- Closes the air end of a rotary feedthrough and carries its input shaft.
- Datum: the barrel's rear face, 0, positive outward. The barrel is 58 outside; its mouth has a 55 register, then M54 × 1, 8 deep in all, above a 53 bore.
- Two bearings 10 × 26 × 8 at 7 to 15 and 22.5 to 30.5, with a spacer between their outer rings and a DIN 472 ring behind. Loads 778 and 366 N, turning with the shaft.
- The shaft's head is 38 across, up to 4.5, with a 1 mm chamfer on its back edge; its hub is 22 across, up to 6.3.
- A roller beside the head sweeps 22.2 mm radius at −2.5.
- A motor bracket clamps a round seat, 34 × 20.
- It must come off by hand tool, with shaft and bearings, after tightening to 65 N m with anti-seize paste. The barrel is 304.
- 300 °C bake, in air. Make 300 yearly.

Both bearings sit in one straight bore of 25.985 mm, cut in a single chucking, so they line up. The fit is tight because the load turns relative to the outer rings. A shoulder at 7 mm stops the first bearing, and the retaining ring's groove holds the second.

The boss is 34 mm for the bracket and 26 mm long, leaving 3.4 mm of wall behind the groove. Inside the spigot, a 47 mm bore clears the roller's sweep by 1.3 mm, then a cone closes in behind the shaft's head. The throat of 23.5 mm clears the hub and touches only the bearing's outer ring.

Turned 304 suits a dry part in air. Its thread would gall in the barrel's 304, so it goes in with anti-seize paste good for 300 °C. The register centres the cap in the barrel before the thread draws it home. Four blind holes, 4 mm across on a 46 mm circle, take a pin spanner, so the whole end unscrews as a unit.

The part in CadQuery (millimetres):

```python
"""Rear cap. The barrel's rear face, the brief's datum, lies at z = 98 (CAP_Z); z grows outward."""

import cadquery as cq

EDGE = 0.3
ROOT_R = 1
BARREL_D = 58
CAP_Z = 98
TAPER_D, CAP_BACK_Z = 53, 106  # the cap's flat back
TAIL_D, TAIL_Z = 34, 132
B6000 = (10, 26, 8)
MAIN_W = B6000[2]
SEAT_TIGHT = 0.015
SEAT_D = B6000[1] - SEAT_TIGHT
THROAT_D = 23.5
RING_26 = 27.2, 1.2, 2.8, 3.8, 2  # DIN 472
BORE_GROOVE_W = 1.3
THREAD_D = 54
THREAD_LEAD = 0.8
REGISTER_D, REGISTER_PLAY, REGISTER_L = 55, 0.08, 2
RELIEF_W, SPIGOT_L = 1.5, 8
RELIEF_D = THREAD_D - 2 * THREAD_LEAD
CAP_BORE, CAP_FLOOR_D, CAP_FLOOR_Z = 47, 36, 103.5
INPUT_Z = 105
INPUT_SPACER_L = 7.5
TAIL_RING_Z = INPUT_Z + 2 * MAIN_W + INPUT_SPACER_L
SPANNER_HOLES, SPANNER_D, SPANNER_DEPTH, SPANNER_CIRCLE = 4, 4, 3.5, 46  # blind, for a pin spanner


def turned(*corners):
    """Revolves a half section, given as (diameter, z) corners, about z."""
    section = cq.Workplane("XZ").polyline([(d / 2, z) for d, z in corners]).close()
    return section.revolve(360, (0, 0), (0, 1))


def rims(part, *places):
    """The circular edges at (diameter, z)."""
    return part.edges("%CIRCLE").filter(
        lambda edge: any(abs(2 * edge.radius() - d) < 0.01 and abs(edge.Center().z - z) < 0.01 for d, z in places)
    )


def spigot(z, way):
    """Corners of the register, relief and thread that run from a shoulder at z."""
    register, relief_end = REGISTER_D - REGISTER_PLAY, REGISTER_L + RELIEF_W
    steps = [(register, 0), (register, REGISTER_L), (RELIEF_D, REGISTER_L), (RELIEF_D, relief_end),
             (THREAD_D, relief_end + THREAD_LEAD), (THREAD_D, SPIGOT_L - THREAD_LEAD), (RELIEF_D, SPIGOT_L)]
    return [(d, z + way * length) for d, length in steps]


cap = turned((SEAT_D, TAIL_Z), (TAIL_D, TAIL_Z), (TAIL_D, CAP_BACK_Z), (TAPER_D, CAP_BACK_Z), (BARREL_D, CAP_Z),
             *spigot(CAP_Z, -1), (CAP_BORE, CAP_Z - SPIGOT_L), (CAP_BORE, CAP_Z), (CAP_FLOOR_D, CAP_FLOOR_Z),
             (THROAT_D, CAP_FLOOR_Z), (THROAT_D, INPUT_Z), (SEAT_D, INPUT_Z))
cap = rims(cap, (TAIL_D, CAP_BACK_Z)).fillet(ROOT_R)
cap = rims(cap, (TAIL_D, TAIL_Z), (SEAT_D, TAIL_Z), (CAP_BORE, CAP_Z - SPIGOT_L)).chamfer(EDGE)

ring_groove = cq.Workplane("XY", origin=(0, 0, TAIL_RING_Z)).circle(RING_26[0] / 2).extrude(BORE_GROOVE_W)
spanner_holes = (
    cq.Workplane("XY", origin=(0, 0, CAP_BACK_Z))
    .polarArray(SPANNER_CIRCLE / 2, 0, 360, SPANNER_HOLES)
    .circle(SPANNER_D / 2)
    .extrude(-SPANNER_DEPTH)
)

result = cap.cut(ring_groove).cut(spanner_holes)
```
